Near the bow of a rescue boat, four tabs (800 a year) hold the float's cloth cover down on the hull's edge against 250 N each. In cross-section, from the centre plane and the flange's underside, flange and deck together are 6 mm thick and reach out 187.5 mm. The cover's inner face comes down an arch of radius 203 mm centred 57 mm below, runs 1.5 mm straight from 64.8° off the vertical, and turns down round a 49 mm radius centred 140 mm out and 7.2 mm up. At the aft pair a 4 mm drawcord must run free 185.5 mm out and 2 mm below the flange; at the fore pair it has already turned inboard of the button. At each tab a turn-button points down 155 mm out; its eyelet needs an opening of 20 mm fore and aft by 14 mm. Everything gets wet with sea water.

The tab has to follow the cover's inside, pass the deck's edge, turn under the flange and reach the button. Webbing 38 mm wide and 1.5 mm thick fits the gap between cover and deck. It is hot-cut about 122 mm long and set over forms.

Its upper part overlaps the arch by about 39 mm, a 4 mm straight end and 10° of bend, and then follows the shoulder, which gives a long seam. A straight drop of 9 mm leads to a 90° fold with an inside radius of 2 mm. At the aft pair the drawcord lies in that fold.

The opening's centre comes 30.5 mm after the fold, right on the button. Beside it 38 - 20 = 18 mm of webbing remains, so 250 N gives 250 / (18 x 1.5) = 9 MPa. The end runs 9 mm past the opening, room for the eyelet's rim.

CAD program (FreeCAD, mm):

```python
"""Flange tab, in its own frame: the origin is the middle of the sewn end, on the face that meets the cover.
X runs along the webbing towards the button, and Z points into the float. The constants' heights are the boat's, with the flange's underside at 159."""

import math
import FreeCAD as App
import Part
from FreeCAD import Vector

FLANGE_Z = 159
FLOAT_W = 380
CROWN_Z = 306
ARCH_R = 204
SHOULDER_R = 50
ARCH_Z = CROWN_Z - ARCH_R
ARCH_FLAT = 1.5
CLOTH = 1
CORD_D = 4
BUTTON_Y = 155
TAB_HOLE = (20, 14)
TAB_END = 16
TAB_LAP = 10
WEB_T = 1.5
TAB_W = 38


def arch_angle():
    """Where the arch of the cover gives way to its shoulders, from the crown."""
    reach = math.hypot(ARCH_R - SHOULDER_R, ARCH_FLAT)
    return math.degrees(math.asin((FLOAT_W / 2 - SHOULDER_R) / reach) - math.atan2(ARCH_FLAT, ARCH_R - SHOULDER_R))


CORD_Y, CORD_Z = FLOAT_W / 2 - CLOTH - WEB_T - CORD_D / 2, FLANGE_Z - CORD_D / 2


def pos(x, y, z):
    return App.Placement(Vector(x, y, z), App.Rotation())


def on_arch(angle, radius):
    """A place at this radius from the arch's centre, so many degrees to port (-Y) of the crown."""
    return App.Placement(Vector(0, 0, ARCH_Z), App.Rotation(Vector(1, 0, 0), angle)) * pos(0, 0, radius)


def slot(x, length, width):
    """A cutter for an eyelet across the webbing, with its middle at x."""
    r, h = width / 2, (length - width) / 2
    z = -WEB_T
    a, b = Vector(x + r, -h, z), Vector(x + r, h, z)
    c, d = Vector(x - r, h, z), Vector(x - r, -h, z)
    outline = Part.Wire([
        Part.LineSegment(a, b).toShape(),
        Part.Arc(b, Vector(x, h + r, z), c).toShape(),
        Part.LineSegment(c, d).toShape(),
        Part.Arc(d, Vector(x, -h - r, z), a).toShape(),
    ])
    return Part.Face(outline).extrude(Vector(0, 0, 3 * WEB_T))


def hold_down(legs, reach):
    """A tab that is sewn inside the cover's shoulder and goes on by (straight leg, angle, radius), with its eyelet at reach along the last leg."""
    place, inside = App.Placement(), CLOTH + WEB_T
    outer, inner = [], []

    def straight(length):
        for edges, z in ((outer, 0), (inner, WEB_T)):
            ends = [place.multVec(Vector(x, -TAB_W / 2, z)) for x in (0, length)]
            edges.append(Part.LineSegment(*ends).toShape())

    for leg, angle, radius in [(TAB_START, TAB_LAP, ARCH_R - inside), (ARCH_FLAT, 90 - arch_angle(), SHOULDER_R - inside), *legs]:
        straight(leg)
        centre = WEB_T + radius
        turns = [
            place * App.Placement(Vector(leg, 0, centre), App.Rotation(Vector(0, 1, 0), -angle * f)) * pos(0, 0, -centre)
            for f in (0, 0.5, 1)
        ]
        for edges, z in ((outer, 0), (inner, WEB_T)):
            edges.append(Part.Arc(*[t.multVec(Vector(0, -TAB_W / 2, z)) for t in turns]).toShape())
        place = turns[-1]

    end = reach + TAB_END
    straight(end)
    tip = Part.LineSegment(place.multVec(Vector(end, -TAB_W / 2, 0)), place.multVec(Vector(end, -TAB_W / 2, WEB_T))).toShape()
    sewn = Part.LineSegment(Vector(0, -TAB_W / 2, WEB_T), Vector(0, -TAB_W / 2, 0)).toShape()
    profile = Part.Wire(outer + [tip] + inner[::-1] + [sewn])
    tab = Part.Face(profile).extrude(Vector(0, TAB_W, 0))
    return tab.cut(slot(reach, *TAB_HOLE).transformed(place.toMatrix()))


TAB_START, TAB_DROP = 4, on_arch(-arch_angle(), ARCH_R - SHOULDER_R).multVec(Vector(0, ARCH_FLAT, 0)).z - CORD_Z

result = hold_down([(TAB_DROP, 90, CORD_D / 2)], CORD_Y - BUTTON_Y)
Part.show(result)
```
